Between two stages of a servo's gear train, this wheel is driven by an 11-tooth brass pinion, module 0.3, 20°, shift 0.5, from 9.35 mm away at 4.5 : 1, and passes up to 0.26 N m to a hardened 10-tooth pinion, module 0.4, 25°, shift 0.15, on its own axis. With its underside as z = 0, a fixed tower 7.2 mm across fills the axis up to z 2.9, and a 3.4 mm pad on it reaches z 3.2; the hardened pinion starts at z 3.3, its lowest 1.45 mm turned down to 3.8 mm. Another wheel turns 0.45 mm below, one passes above at z 5.2, and a 7.2 mm pinion stands 9.35 mm to the side from z 1.75 up. It runs in grease, and 30,000 are needed each year.

The teeth have to be low and the pinion high, with a tower between them. So the wheel is a bell: a toothed flange at the bottom and a hub that covers the tower.

The flange has 50 teeth and is 1.3 mm thick, enough for 0.26 N m / 7.66 mm = 34 N. The bell is 8 mm inside, which clears the tower by 0.4 mm or more, and 9.8 mm outside, which passes the pinion at the side by 0.8 mm. Its top at 4.75 mm stays 0.45 mm below the wheel above.

The recess is 3.4 mm deep and leaves a 1.35 mm crown. A toothed hole is broached through it, 0.05 mm tight on the pinion's turned-down end, so the tooth flanks carry the torque. A countersink on top guides the press.

Brass C360 turns this thin-walled shape fast, and it broaches and hobs without hardening.

The model, in FreeCAD:

```python
"""Gear 2 wheel. Its underside is z = 0; the constants that end in _Z count from 1.8 mm below it."""

import FreeCAD as App
import Part
from FreeCAD import Vector
from math import acos, cos, degrees, pi, radians, sin, tan

FINE_EDGE = 0.1


class Teeth:
    def __init__(self, module, count, shift=0, angle=20, backlash=0.02):
        self.module = module
        self.count = count
        self.shift = shift
        self.angle = angle
        self.backlash = backlash


WHEEL_2 = Teeth(0.3, 50, 0.15)
PINION_2 = Teeth(0.4, 10, 0.15, 25)
GEAR_GAP = 0.45  # between the faces of gears that pass over each other; end play and tilt take 0.3 of it at most
WHEEL_1_Z = 0.55
WHEEL_1_H = 0.8
WHEEL_2_H = 1.3
WHEEL_3_Z = 7
WHEEL_2_Z = WHEEL_1_Z + WHEEL_1_H + GEAR_GAP
BELL_D, BELL_H, BELL_EDGE = 9.8, WHEEL_3_Z - GEAR_GAP - WHEEL_2_Z, 0.4
BELL_BORE, BELL_DEPTH = 8, 3.4
STUB_PRESS = 0.05
FLANK_PRESS = 0.01


class Stub:
    def __init__(self, d, pilot, press=STUB_PRESS):
        self.d = d
        self.pilot = pilot
        self.press = press


STUB_2 = Stub(3.8, 3.2)
Z_AXIS = Vector(0, 0, 1)


def polar(r, angle):
    return Vector(r * cos(angle), r * sin(angle), 0)


def tip_d(t):
    return t.module * (t.count + 2 + 2 * t.shift)


def half_tooth(t, r):
    """Half the angle that a tooth fills at radius r."""
    a = radians(t.angle)
    pitch_r = t.module * t.count / 2
    b = acos(min(1, pitch_r * cos(a) / r))
    thickness = t.module * (pi / 2 + 2 * t.shift * tan(a)) - t.backlash
    return thickness / (2 * pitch_r) + (tan(a) - a) - (tan(b) - b)


def spline(points):
    curve = Part.BSplineCurve()
    curve.interpolate(points)
    return curve.toShape()


def tooth_gaps(t, height):
    """The gaps of an involute gear that has a tooth on +X."""
    tip, step = tip_d(t) / 2, pi / t.count
    radii = [tip + t.module * k for k in (-2, -1.5, -1, -0.5, 0.05)]
    flank = [polar(r, step - half_tooth(t, r)) for r in radii]
    other = [Vector(p.x, -p.y, 0) for p in flank]
    outside = Vector(tip + t.module, 0, 0)
    root = Vector(tip - 2.25 * t.module, 0, 0)
    wire = Part.Wire([
        spline(flank),
        Part.LineSegment(flank[-1], outside).toShape(),
        Part.LineSegment(outside, other[-1]).toShape(),
        spline(other[::-1]),
        Part.Arc(other[0], root, flank[0]).toShape(),
    ])
    gap = Part.Face(wire).extrude(Vector(0, 0, height))
    return [gap.rotated(Vector(), Z_AXIS, degrees(step * (2 * k + 1))) for k in range(t.count)]


def toothed_hole(t, stub):
    """Corners of the hole that takes a pinion's stub."""
    inner, outer = (stub.pilot + FINE_EDGE) / 2, (stub.d - stub.press) / 2
    corners = [(inner, -1), (outer, -1), (outer, 0), (outer, 1), (inner, 1)]
    return [polar(r, 2 * pi * k / t.count + side * (half_tooth(t, r) - FLANK_PRESS / r)) for k in range(t.count) for r, side in corners]


def stub_lead_in(z, stub):
    """The countersink of a stub's hole that runs from height z downward."""
    size = (stub.d - stub.pilot) / 2
    depth = size + FINE_EDGE
    return Part.makeCone(stub.pilot / 2 - FINE_EDGE, stub.pilot / 2 + size, depth, Vector(0, 0, z - depth))


tip, r, bore = tip_d(WHEEL_2) / 2, BELL_D / 2, BELL_BORE / 2

# Turned by half a tooth, so that the seam of the cylinder falls in a gap
disc = Part.makeCylinder(tip, WHEEL_2_H).rotated(Vector(), Z_AXIS, 180 / WHEEL_2.count)
disc = disc.cut(tooth_gaps(WHEEL_2, WHEEL_2_H))

bell = Part.makeCylinder(r, BELL_H - BELL_EDGE - WHEEL_2_H, Vector(0, 0, WHEEL_2_H))
bell_edge = Part.makeCone(r, r - BELL_EDGE, BELL_EDGE, Vector(0, 0, BELL_H - BELL_EDGE))
wheel = disc.multiFuse([bell, bell_edge]).removeSplitter()
wheel = wheel.cut(Part.makeCylinder(bore, BELL_DEPTH))

corners = toothed_hole(PINION_2, STUB_2)
hole = Part.Face(Part.makePolygon(corners + corners[:1])).extrude(Vector(0, 0, BELL_H))
wheel = wheel.cut(hole)
wheel = wheel.cut(stub_lead_in(BELL_H, STUB_2))

result = wheel.removeSplitter()
Part.show(result)
```
